Contact springs sit in pairs in the towers of a sliding plastic carrier, and something has to shut them in from above. That is this part's whole job.

From the middle of a tower, the springs are at 26 mm to the left and right. They are 15 mm in outside diameter, end flush with the tower's top and push up with 168 N each. Screw holes for 3.5 mm tapping screws are at 13 mm to the left and right. The top is 32 mm wide and at least 74 mm long.

Above the tower there is 3.5 mm to the wall of the housing, past which the carrier slides 24 mm at up to 3 m/s (estimated) and stops hard. One tower in eight also carries a label 0.5 mm thick on top of this part.

Temperatures exceed 50 °C. We use sixteen in a switch, so 24,000 a year.

Two springs push up constantly in a warm place, where a plastic strap would creep. Steel strip does not, and at 24,000 a year it is stamped, tumbled and zinced.

One strap, 70 x 26 mm, covers both springs, whose outer edges lie 33.5 mm from the middle. Each spring acts 13 mm outside its screw. At the screw, with its 6.8 mm countersink, the section is weakest: 168 N x 13 mm / ((26 - 6.8) x 2.28² / 6) = 131 MPa. That is just under the 140 MPa at which the softest DC01 yields, so I would not go thinner than 2.28 mm.

Nor is there room for much more. The strap leaves 1.2 mm to the housing, or 0.7 mm over a label. The screw holes are therefore countersunk, as any raised head would use up that gap.

The third hole, in the middle, takes the die's pilot. Corners are rounded to 4 mm.

CAD program (CadQuery, mm):

```python
"""Retainer."""

import cadquery as cq

RETAINER_LENGTH, RETAINER_WIDTH, RETAINER_THICK = 70, 26, 2.28
RETAINER_CORNER, RETAINER_HOLE, RETAINER_SCREW_X = 4, 4.2, 13
RETAINER_SCREW_HEAD = 6.8
SIDES = (1, -1)

result = (
    cq.Workplane("XY")
    .box(RETAINER_LENGTH, RETAINER_WIDTH, RETAINER_THICK, centered=(True, True, False))
    .edges("|Z")
    .fillet(RETAINER_CORNER)
    .faces(">Z")
    .workplane(origin=(0, 0, RETAINER_THICK))
    .pushPoints([(s * RETAINER_SCREW_X, 0) for s in SIDES])
    .cskHole(RETAINER_HOLE, RETAINER_SCREW_HEAD, 90)
    .faces(">Z")
    .workplane(origin=(0, 0, RETAINER_THICK))
    .hole(RETAINER_HOLE)  # for the die's pilot
)
```
